A small milling machine and its console share one workbench. We need the surface they stand on, 10 a year. Datum: middle of the front edge; y runs back.

- Leg plates, 186 × 76 mm, at (±604, 60) and (±604, 640), upper faces 790 mm above the floor. Each has four holes at ±76, ±24 for 6 mm wood screws that reach 30 mm up.
- A cabinet frame also carries the top at x -73 and 489. Its 5.5 mm screws come up at x -12 and 428, y 110 and 520.
- The working face may lie at most 860 mm above the floor.
- The machine, 95 kg, stands on feet at (-488, 240), (-168, 240) and (-328, 572). The console, 35 kg, stands over the cabinet.
- A lock bar, 44 × 20 mm, rises 10 mm above the leg plates' level at (370, 578).
- Oil, chips and dropped tools; people lean on it.

The machine stands between the left legs and the cabinet, a span of 531 mm. A 50 mm beech plywood board bends there by PL³/48EI = 932 × 531³/(48 × 9000 × 7.3 × 10⁶) ≈ 0.04 mm. It also damps, holds wood screws, and its crossed layers stay flat better than solid wood. The face comes to 840 mm.

The board is 1500 × 700 mm, which covers the leg plates with 53 mm to spare at the ends and 22 mm at front and back. It is routed to outline with 3 mm corners and painted against oil. Square upper edges would splinter and press into the arms of people who lean there, so they are rounded to 3 mm all round before painting.

Twenty pilot holes, 4 mm wide and 32 mm deep, come from below, so the working face stays whole. For the lock bar there is a pocket of 64 × 40 mm, 12 mm deep: 10 mm clear round the bar and 2 mm above it. Its 11 mm corners suit a large router bit.

The model, in FreeCAD:

```python
"""Bench top."""

import FreeCAD as App
import Part
from FreeCAD import Vector

BENCH_W, BENCH_D, BENCH_T, BENCH_H = 1500, 700, 50, 840
UNDER = BENCH_H - BENCH_T
EDGE_R = 3  # upright corners and upper edges, where people lean
LEG_X = 604
LEG_Y = (60, 640)
LEG_SCREWS = [(x, y) for x in (-76, 76) for y in (-24, 24)]
CABINET_X = 208
CABINET_Y = 30
CABINET_SCREWS = [(x, y) for x in (-220, 220) for y in (80, 490)]
LOCK_X = 162
LOCK_BAR_W = 44
LOCK_BAR_Y = (538, 558)
LOCK_BAR_Z = (95, 800)
UP = Vector(0, 0, 1)


def both(half, middle=0):
    return middle - half, middle + half


def rods(points, way, d, length):
    return [Part.makeCylinder(d / 2, length, p, way) for p in points]


def block(a, b, height):
    return Part.makeBox(a[1] - a[0], b[1] - b[0], height, Vector(a[0], b[0], 0))


def level(points, z=0, about=(0, 0)):
    return [Vector(about[0] + x, about[1] + y, z) for x, y in points]


LOCK_POCKET = both(LOCK_BAR_W / 2 + 10, CABINET_X + LOCK_X), both(20, CABINET_Y + sum(LOCK_BAR_Y) / 2)
LOCK_POCKET_R = 11
LOCK_POCKET_DEPTH = LOCK_BAR_Z[1] - UNDER + 2

screws = [p for x in both(LEG_X) for y in LEG_Y for p in level(LEG_SCREWS, 0, (x, y))] + level(CABINET_SCREWS, 0, (CABINET_X, CABINET_Y))

top = block(both(BENCH_W / 2), (0, BENCH_D), BENCH_T)
top = top.makeFillet(EDGE_R, [e for e in top.Edges if e.CenterOfMass.z > BENCH_T / 4])  # all but the four lower edges

pocket = block(*LOCK_POCKET, LOCK_POCKET_DEPTH)
uprights = [e for e in pocket.Edges if abs(e.CenterOfMass.z - LOCK_POCKET_DEPTH / 2) < 0.01]
pocket = pocket.makeFillet(LOCK_POCKET_R, uprights)

top = top.cut(rods(screws, UP, 4, 32) + [pocket])

result = top
Part.show(result)
```
